Moving side of a hand-operated clamp that grips camera plates. Take the clamp body's side face as datum, X outward from it, heights from the body's underside.

The body's floor, on which the plate lies, is at height 12. The plate is a 38 mm dovetail, 10 mm thick; its edge stands 0.7 mm inside the datum face, and its 45° flank runs inward from height 13.5. Worn plates down to 37 mm must still be held. An M5 stud sticks out at height 6, and a knob with an 8.5 mm end pushes on this part along it, or backs off by 5 mm. The body has two guide slots, 4.1 mm high, at height 6, from 8.5 mm off centre outward (with 1.8 mm corners, so at full height from 10.3 mm) and 7.5 mm deep. Two 3.6 mm springs, 5.5 mm either side of the stud, push outward. Camera 2.3 kg. One per clamp, 1,000 a year.

To hold a 37 mm plate the jaw must be able to close 1 mm past its normal place, so on a 38 mm plate it stands 1.2 mm off the body. Its lip reaches over the plate's edge by 2 mm on a 45° flank. With 5 mm of opening, that lip and a like one opposite both come free, and the plate lifts out.

The knob pushes at height 6, well below the lip, which tries to tip the jaw. Two tongues, 4 mm thick and 7.4 mm long, run in the body's slots and keep it upright. Even fully open they stay in by 1.2 mm. The part above the floor clears it by 0.2 mm, so the jaw never rubs there.

The stud passes through a 5.2 mm hole, and two pockets 2 mm deep keep the springs in place. It is milled from 6061 in two set-ups, tongues and flank first, then the rounded back, and anodised.

The model, in FreeCAD:

```python
"""Jaw. X = 0 is the clamp's middle: the body's side face lies at X = -19.7, and outward is -X. Y = 0 is the stud's axis, Z = 0 the body's underside."""

import FreeCAD as App
import Part
from FreeCAD import Vector

RAIL_W = 38
RAIL_VEE = 3.5
CLAMP_L = 46
CLAMP_SPLIT = -19.7
CLAMP_FLOOR = 12
CLAMP_H = 17
CLAMP_R = 1.5
JAW_OUT, JAW_GAP = -25.5, 1.2  # the jaw closes on dovetails down to 37 mm
JAW_IN, JAW_OVER = CLAMP_SPLIT - JAW_GAP, CLAMP_FLOOR + 0.2
JAW_RELIEF, JAW_LIP = 19.3, 17  # half widths of the Arca-Swiss seat
KNOB_Z = 6
TONGUE_T = 4
TONGUE_FROM = 10.5
TONGUE_TO = -13.5
SPRING_Y = 5.5
SPRING_HOLE = 4
SPRING_IN_JAW = 2
STUD_HOLE = 5.2
PLATE_T = 10

FLANK = RAIL_W / 2 + PLATE_T / 2 - RAIL_VEE + CLAMP_FLOOR  # half width plus height, anywhere on the 45 degree flank


def jaw_face(side, floor):
    """The Arca-Swiss seat of one jaw, from the floor up."""
    return [(side * JAW_RELIEF, floor), (side * JAW_RELIEF, FLANK - JAW_RELIEF), (side * JAW_LIP, FLANK - JAW_LIP), (side * JAW_LIP, CLAMP_H)]


profile = [(JAW_OUT, 0), (JAW_IN, 0), (JAW_IN, JAW_OVER), *jaw_face(-1, JAW_OVER), (JAW_OUT, CLAMP_H)]
points = [Vector(x, -CLAMP_L / 2, z) for x, z in profile]
part = Part.Face(Part.makePolygon(points + points[:1])).extrude(Vector(0, CLAMP_L, 0))

outer_edges = [e for e in part.Edges if abs(e.CenterOfMass.x - JAW_OUT) < 1e-4]
part = part.makeFillet(CLAMP_R, outer_edges)

tongues = [
    Part.makeBox(TONGUE_TO - JAW_IN, CLAMP_L / 2 - TONGUE_FROM, TONGUE_T, Vector(JAW_IN, y, KNOB_Z - TONGUE_T / 2))
    for y in (-CLAMP_L / 2, TONGUE_FROM)
]
part = part.multiFuse(tongues).removeSplitter()

holes = [Part.makeCylinder(STUD_HOLE / 2, JAW_IN - JAW_OUT, Vector(JAW_OUT, 0, KNOB_Z), Vector(1, 0, 0))]
for y in (-SPRING_Y, SPRING_Y):
    holes.append(Part.makeCylinder(SPRING_HOLE / 2, SPRING_IN_JAW, Vector(JAW_IN - SPRING_IN_JAW, y, KNOB_Z), Vector(1, 0, 0)))

result = part.cut(holes)
Part.show(result)
```
